A folded channel of 4 mm steel takes a thrust on its end wall and needs stiffening inside. Datum is the corner where the wall's inner face and the web's underside would meet. The bend there has a 5 mm inside radius. The wall runs 31 mm down from the web and the web 52 mm back to the opposite wall. The load is 275 N, square to the wall in either direction, through a screw 10 mm below the web's underside and 12 mm to one side of your piece. Carry it into the web. Both faces can be reached from the open underside. Cables share the channel, so leave them what room you can. The whole is powder-coated at the end. Two go into each machine, 4,000 a year.

A flat web across the corner turns the wall's bending into shear along a weld. I cut it from the same 4 mm S235 as the channel, so both sides of the weld heat alike.

The upper edge reaches 30 mm back along the web, and the other edge runs the wall's full 31 mm. A 5 mm chamfer at the corner keeps the plate off the inside of the bend, so that both edges seat. That leaves 25 mm against the web, and 275 N over 25 × 4 mm is under 3 MPa of shear.

Moment grows from the screw up toward the web, so the plate does too: it is 8 mm deep at the bottom and slopes out to 30 mm, where its last 8 mm of height are square. The slope leaves the lower part of the channel to the cables. It is a plain laser profile, the same for both sides.

The model, in OpenSCAD:

```openscad
// Channel gusset. The origin lies on the wall's inner face at its lower edge, 31 mm below the datum corner; x runs back along the web, y up toward it.

$fn = 96;

BASE_D = 35;
CHANNEL_T = 4;
CHANNEL_R = 5;
GUSSET_TOP = 30;
GUSSET_FOOT = 8;

module outline() {
    polygon([
        [0, 0],
        [GUSSET_FOOT, 0],
        [GUSSET_TOP, BASE_D - 3 * CHANNEL_T],
        [GUSSET_TOP, BASE_D - CHANNEL_T],
        [CHANNEL_R, BASE_D - CHANNEL_T],
        [0, BASE_D - CHANNEL_T - CHANNEL_R]
    ]);
}

module gusset() {
    linear_extrude(height = CHANNEL_T)
        outline();
}

gusset();
```
